- Hides and seals a sunk screw in the outer face of an aluminium end block, in a dusty hall.
- Datum is the block's face. The hole has a recess 11 mm wide and 1 mm deep, then a 5.8 mm bore.
- The screw's head begins 5.5 mm below the face and must not be touched.
- Nothing may stand out from the face.
- A fitter pushes the plug in by hand and prises it out when the screw must be undone. It carries no load.
- Needed: 6,000 a year.

To go in by hand, hold by itself and come out again, the plug should be soft and barbed. TPU suits that, and also lets the barbs strip out of a simple mould parted under the head.

The head is 10.5 mm wide and 1 mm thick: flush with the face, with 0.25 mm round it for a thin blade. The shank is 5.88 mm, a light press in the 5.8 bore. Two barb rings stand 0.25 mm into the bore's wall on each side and do the holding.

The shank is hollow with a wall of about 1 mm, so it can give as the barbs enter, and the section stays even for moulding. It reaches 4.5 mm below the face, 1 mm short of the screw.

CAD program (CadQuery, mm):

```python
"""Axle plug. The head stands on z = 0, the recess's floor, 1 mm below the block's face; Z points out of the block."""

import cadquery as cq

PLUG_RECESS_D, PLUG_T, PLUG_HOLE_D = 11, 1, 5.8
PLUG_L, PLUG_PRESS, PLUG_BARBS, PLUG_BITE = 3.5, 0.08, (1.4, 2.4), 0.25


def turned(points):
    """The half section (radius, z) of a round piece."""
    return cq.Workplane("XZ").polyline(points).close()


head_d = PLUG_RECESS_D - 0.5
edge = 0.3
hole_d = PLUG_HOLE_D

head, shank, barb = head_d / 2, (hole_d + PLUG_PRESS) / 2, hole_d / 2 + PLUG_BITE
barbs = [point for z in PLUG_BARBS for point in [(shank, -z), (barb, -z), (barb, -z - 0.3)]]
section = turned([(0, PLUG_T), (head - edge, PLUG_T), (head, PLUG_T - edge), (head, 0), (shank, 0), *barbs,
                  (shank - 0.3, -PLUG_L), (shank - 1, -PLUG_L), (shank - 1.1, 0), (0, 0)])
plug = section.revolve(360, (0, 0, 0), (0, 1, 0))

result = plug
```
